A pitch-marking robot carries its satellite antenna on top of a tube hoop. This part joins the hoop's two halves and holds the antenna. Heights are from the antenna's seat.

- Antenna: 0.5 kg, with a flat foot 52 mm across and a central 5/8-11 UNC thread, 21 mm deep, opening downward.
- Its cable socket, 11 mm across, hangs 42 mm from the centre and reaches 6 mm below the seat. A plug must go on from below.
- Hoop: two 32 x 2 mm tubes of aluminium 6063, one from each side, falling 7° outward. Their axes meet the antenna's axis 21 mm below the seat. Their ends can be cut to fit.
- The antenna must come off with a hand tool.
- A kerb hit puts about 20 N sideways on the antenna.
- Outdoors, in rain; 400 a year.

The part has to close the hoop and give the antenna a square seat, so I turn it from 6061-T6 bar, which welds to the tubes. At 50 mm across it nearly fills the antenna's foot and stays well clear of the cable plug. It is 44 mm high: where the tubes meet its wall they span 32 mm, which leaves about 8 mm above and 4 mm below for the weld.

A 5/8-11 cap screw, 38.1 mm long, comes up from below. The 16.5 mm bore runs through 20 mm of metal, so 18 mm of thread enters the antenna and stops 3 mm short of the bottom. The screw's 23.8 mm head sits in a 26 mm pocket, 24 mm deep, and is sunk by 8 mm. The pocket still leaves a 12 mm wall behind the welds.

CAD program (CadQuery, mm):

```python
"""Antenna boss. Its lower face is at z = 0, and the antenna's seat at z = 44."""

import cadquery as cq

BOSS_D = 50
BOSS_H = 44
BOSS_BORE, BOSS_POCKET, BOSS_DEEP = 16.5, 26, 24

boss = (
    cq.Workplane("XY")
    .circle(BOSS_D / 2)
    .extrude(BOSS_H)
    .edges("%CIRCLE")
    .chamfer(1)
    .faces("<Z")
    .workplane(origin=(0, 0, 0))
    .cboreHole(BOSS_BORE, BOSS_POCKET, BOSS_DEEP)
    .faces("<Z")
    .edges(cq.selectors.RadiusNthSelector(0))
    .chamfer(0.5)
)

result = boss
```
